Under a toy that steers itself, two driven wheels sit in a round cage that turns about a vertical axis, and a cover must close the cage from below and keep the wheels' axle in it when the toy is picked up. With heights from the floor and distances from the cage's axis, the cage's rim is 33 mm across and ends at 2.8 mm; its 2 mm axle lies at 7.5 mm in slots 2.3 to 2.4 mm wide, open downwards through ribs 7.3 to 8.9 mm out on both sides, and carries 15 mm wheels from 9.5 to 13 mm out and, on one side, an 11.6 mm gear from 3.1 to 5.7 mm. Two posts for 2.3 mm tapping screws end at 4.8 mm, 10.5 mm fore and aft, nothing may come closer than 1.2 mm to the floor, and the yearly need is 100,000.

There is little height to spend, so the cover is a flat ABS disc, 33 mm across and 1.2 mm thick, with its underside 1.6 mm above the floor. Moulding gives all its openings in one shot without slides.

The wheels reach down through the disc, and the gear into it. Each gets a slot with 0.4 mm of air at its faces. The gear's slot is 7.6 mm long, which clears its 6.8 mm chord at the disc's upper face.

Two small tongues, 2.1 mm wide, rise into the ribs' slots and stop 0.15 mm below the axle. The floor pushes the wheels up against the cage, so the tongues rub only when the toy is lifted and carry just the weight of the axle with its wheels and gear.

A screw head is higher than the disc is thick. Two 7.2 mm bosses therefore rise to the posts, and the heads sit in 4.9 mm wells from below, clear of the floor.

The part in build123d (millimetres):

```python
"""Cage cover."""

import math
from build123d import *

DRAFT = 1
CLEAR = 2.6
SIDES = (1, -1)  # left, right
CROWN_MODULE = 0.6
CROWN_PINION_TEETH = 12
CROWN_TIP = -0.5
DRIVE_WHEEL_D, DRIVE_WHEEL_IN, DRIVE_WHEEL_WIDE = 15, 9.5, 3.5
DRIVE_AXLE_Z = DRIVE_WHEEL_D / 2
CAGE_D = 33
CAGE_LOW = 2.8
CAGE_SCREW_X = 10.5
CAGE_SEAT = 3.6
CROWN_Y = CROWN_PINION_TEETH * CROWN_MODULE / 2


def spot(a, b, level, along):
    return Vector({"z": (a, b, level), "y": (a, level, b), "x": (level, a, b)}[along])


def rect(a0, a1, b0, b1, r=0):
    return [(a0, b0, r), (a1, b0, r), (a1, b1, r), (a0, b1, r)]


def loop(outline, level, along="z"):
    """The closed wire of an outline, with its corners rounded."""
    points, corners = [spot(p[0], p[1], level, along) for p in outline], []
    for k, p in enumerate(points):
        r = outline[k][2] if len(outline[k]) > 2 else 0
        back, on = (points[k - 1] - p).normalized(), (points[(k + 1) % len(points)] - p).normalized()
        half = math.radians(back.get_angle(on)) / 2
        reach = r / math.tan(half)
        corners.append((p + back * reach, p + (back + on).normalized() * (r / math.sin(half) - r) if r else None, p + on * reach))
    edges = []
    for k, (first, middle, last) in enumerate(corners):
        if middle is not None:
            edges.append(Edge.make_three_point_arc(first, middle, last))
        following = corners[(k + 1) % len(corners)][0]
        if (following - last).length > 1e-6:
            edges.append(Edge.make_line(last, following))
    return Wire(edges)


def prism(outline, start, end, along="z", draft=DRAFT, edge=0):
    """The outline, drawn at start and extruded to end, narrowing by the draft; edge rounds the far rim."""
    way = spot(0, 0, end - start, along)
    solid = Solid.extrude(Face(loop(outline, start, along)), way)
    if draft:
        walls = [f for f in solid.faces() if abs(f.normal_at().dot(way.normalized())) < 0.5]
        solid = solid.draft(walls, Plane(spot(0, 0, start, along), z_dir=way), draft)
    return solid.fillet(edge, solid.faces().sort_by(Axis((0, 0, 0), way))[-1].edges()) if edge else solid


def rod(at, d, start, end, along="z", draft=DRAFT, edge=0):
    """A round boss or hole of diameter d at start, narrowing toward end."""
    way, long = spot(0, 0, end - start, along), abs(end - start)
    plane = Plane(spot(at[0], at[1], start, along), z_dir=way)
    solid = Solid.make_cone(d / 2, d / 2 - long * math.tan(math.radians(draft)), long, plane) if draft else Solid.make_cylinder(d / 2, long, plane)
    return solid.fillet(edge, solid.faces().sort_by(Axis((0, 0, 0), way))[-1].edges()) if edge else solid


def pad(*sizes, **options):
    add(prism(*sizes, **options))


def pocket(*sizes, **options):
    add(prism(*sizes, **options), mode=Mode.SUBTRACT)


def boss(places, *sizes, **options):
    add([rod(at, *sizes, **options) for at in places])


def bore(places, *sizes, **options):
    add([rod(at, *sizes, **options) for at in places], mode=Mode.SUBTRACT)


def hole(places, d, start, end, along="z"):
    """A pin or screw hole without draft."""
    bore(places, d, start, end, along, 0)


screws = [(s * CAGE_SCREW_X, 0) for s in SIDES]
with BuildPart() as part:
    boss([(0, 0)], CAGE_D, CAGE_LOW, CAGE_LOW - 1.2, draft=0)
    boss(screws, 7.2, CAGE_LOW, CAGE_SEAT + 1.2, draft=0)
    hole(screws, 4.9, 0, CAGE_SEAT)
    for s in SIDES:
        pocket(rect(-7.3, 7.3, s * (DRIVE_WHEEL_IN - 0.4), s * (DRIVE_WHEEL_IN + DRIVE_WHEEL_WIDE + 0.4), 1), CAGE_LOW, CAGE_LOW - 1.2, draft=0)
        pad(rect(-1.05, 1.05, s * 7.4, s * 8.8), CAGE_LOW, DRIVE_AXLE_Z - 1.15)
    pocket(rect(-3.8, 3.8, CROWN_Y + CROWN_TIP - 0.4, CROWN_Y + 2.5), CAGE_LOW, CAGE_LOW - 1.2, draft=0)
    hole(screws, CLEAR, CAGE_SEAT, CAGE_SEAT + 1.2)

result = part.part
```
